- Job: end a robot's turntable at ±186°, although a fixed stop would block it before a full turn. A dog on the turntable pushes this piece along a slot until a buffer meets the slot's end.
- Datum: centre of the slot's floor. The turntable's axis is 236 mm away, square to the slot.
- Slot: 63.6 mm wide, 260 long, 44 deep.
- A fixed plate covers the slot's outer edge from 20 mm off centre outward, at 44 mm height, and keeps the piece down.
- Dog: 37.8 mm wide, from 202.5 to 250 mm radius, its underside 47 mm above the floor. The turntable's flange passes at 78 mm.
- Buffers: one at each end, 40 mm in diameter and 30 long, with an M8 × 20 stud.
- Load: 52 kN from the dog, in a crash.
- 500 a year.

The piece needs a body that fills the slot and a finger that reaches up to the dog. I mill both from one sawn block of C45, so no joint carries the 52 kN.

The body is 63 mm wide and 43 high, which leaves it free to slide under the plate. At 186° the dog has swung 250 × sin 6° = 26 mm past the middle. With half the dog, 19 mm, and half of a 30 mm finger, the slider has moved 60 mm. The slot then leaves 260 − 2 × (30 + 60) = 80 mm for the body's length.

The finger is 50 mm deep and stands up to 74 mm, 4 mm under the flange. It starts 1.5 mm inside the plate's edge. If the dog pushed at its very tip, 31 mm above the body, bending would be 52,000 × 31 / 7,500 = 215 MPa, which C45 stands.

Each end has an M8 thread at half the body's height for its buffer.

The model, in FreeCAD:

```python
"""Stop slider."""

import math
import FreeCAD as App
import Part
from FreeCAD import Vector

PITCH = {3: 0.5, 4: 0.7, 5: 0.8, 6: 1, 8: 1.25, 10: 1.5, 12: 1.75, 16: 2, 24: 3}
SLIDER = (63, 80, 43)
SLIDER_FINGER = (50, 30, 74)
Y = Vector(0, 1, 0)
DRILL_POINT = 0.5 / math.tan(math.radians(140 / 2))


def threaded(spot, way, size, length):
    """A blind threaded hole that runs from the spot along way."""
    pitch = PITCH[size]
    d = round(size - pitch + 0.01, 1)
    depth = length + 2.5 * pitch
    thread = Part.makeCylinder(size / 2, length, spot, way)
    core = Part.makeCylinder(d / 2, depth, spot, way)
    point = Part.makeCone(d / 2, 0, DRILL_POINT * d, spot + way * depth, way)
    return thread.multiFuse([core, point])


piece = Part.makeBox(*SLIDER, Vector(-SLIDER[0] / 2, -SLIDER[1] / 2, 0))
rim = [e for e in piece.Edges if e.BoundBox.ZLength > SLIDER[2] / 2]
piece = piece.makeFillet(3, rim)

finger = Part.makeBox(
    SLIDER_FINGER[0], SLIDER_FINGER[1], SLIDER_FINGER[2] - SLIDER[2],
    Vector(SLIDER[0] / 2 - SLIDER_FINGER[0], -SLIDER_FINGER[1] / 2, SLIDER[2]))
piece = piece.fuse(finger).removeSplitter()

# buffer studs
for side in (1, -1):
    end = Vector(0, side * SLIDER[1] / 2, SLIDER[2] / 2)
    piece = piece.cut(threaded(end, Y * -side, 8, 23))

result = piece.removeSplitter()
Part.show(result)
```
